Nine M10 bolts clamp a robot's cast aluminium arm to its shoulder reducer, in three equal groups. This part lies under the heads of one group.

- Bolts: three, on a 45 mm radius, at −26°, 0° and +26°. Each is drawn to 38 kN; its head is Ø16 and 10 mm high.
- Seat: a curved pocket along that radius, 23 mm wide with round ends centred on the outer bolts.
- The aluminium should see no more than 130 MPa.
- The bolts are 30 mm long, pass through 11 mm of casting, and need at least 12 mm of thread in the reducer.
- Dry, under a closed cap 16 mm above the pocket's floor.
- 1,200 a year.

A bare M10 head bears on about 106 mm², so 38 kN would press on the casting with 360 MPa. One shared plate for three bolts uses the metal between the heads as well.

The plate follows the bolts' arc and is 22 mm wide, which leaves 0.5 mm all round in its pocket. Less its three 11 mm holes it covers 994 mm², so 3 × 38 kN gives 115 MPa on the aluminium.

The cap leaves room for 16 − 10 = 6 mm of thickness. At 5 mm the heads clear it by 1 mm, and 14 mm of thread remain in the reducer. The heads' 360 MPa now falls on the plate, so it is C45, hardened and tempered, and blackened against rust. The outline is flat and has no machined features: the laser cuts it complete, and either face may lie down.

CAD program (FreeCAD, mm):

```python
"""J2 pressure plate."""

import math
import FreeCAD as App
import Part
from FreeCAD import Vector


def polar(radius, angle):
    return Vector(radius * math.cos(math.radians(angle)), radius * math.sin(math.radians(angle)), 0)


GROUP_ANGLES = (0, 120, 240)


def groups(pcd, spread):
    """Three groups of places on a bolt circle, one between each pair of a reducer's cranks."""
    return [polar(pcd / 2, middle + step) for middle in GROUP_ANGLES for step in spread]


CLEAR = {3: 3.4, 4: 4.5, 5: 5.5, 6: 6.6, 8: 9, 10: 11}

output_spots = groups(90, (-26, 0, 26))
output_screw = 10
BOLT_PLATE_WIDTH, BOLT_PLATE_THICK = 22, 5


def bow(spots, width):
    """A curved slot through three places on a circle about the origin."""
    first, middle, last = spots
    r = width / 2
    outer = [spot * (1 + r / spot.Length) for spot in spots]
    inner = [spot * (1 - r / spot.Length) for spot in spots]
    first_tip = first + Vector(first.y, -first.x, 0) * (r / first.Length)
    last_tip = last + Vector(-last.y, last.x, 0) * (r / last.Length)
    arcs = [
        Part.Arc(outer[0], outer[1], outer[2]),
        Part.Arc(outer[2], last_tip, inner[2]),
        Part.Arc(inner[2], inner[1], inner[0]),
        Part.Arc(inner[0], first_tip, outer[0]),
    ]
    return Part.Face(Part.Wire([arc.toShape() for arc in arcs]))


bolt_group = output_spots[:len(output_spots) // len(GROUP_ANGLES)]
thickness = BOLT_PLATE_THICK

piece = bow(bolt_group, BOLT_PLATE_WIDTH).extrude(Vector(0, 0, thickness))
for spot in bolt_group:
    piece = piece.cut(Part.makeCylinder(CLEAR[output_screw] / 2, thickness + 2, spot - Vector(0, 0, 1)))

result = piece
Part.show(result)
```
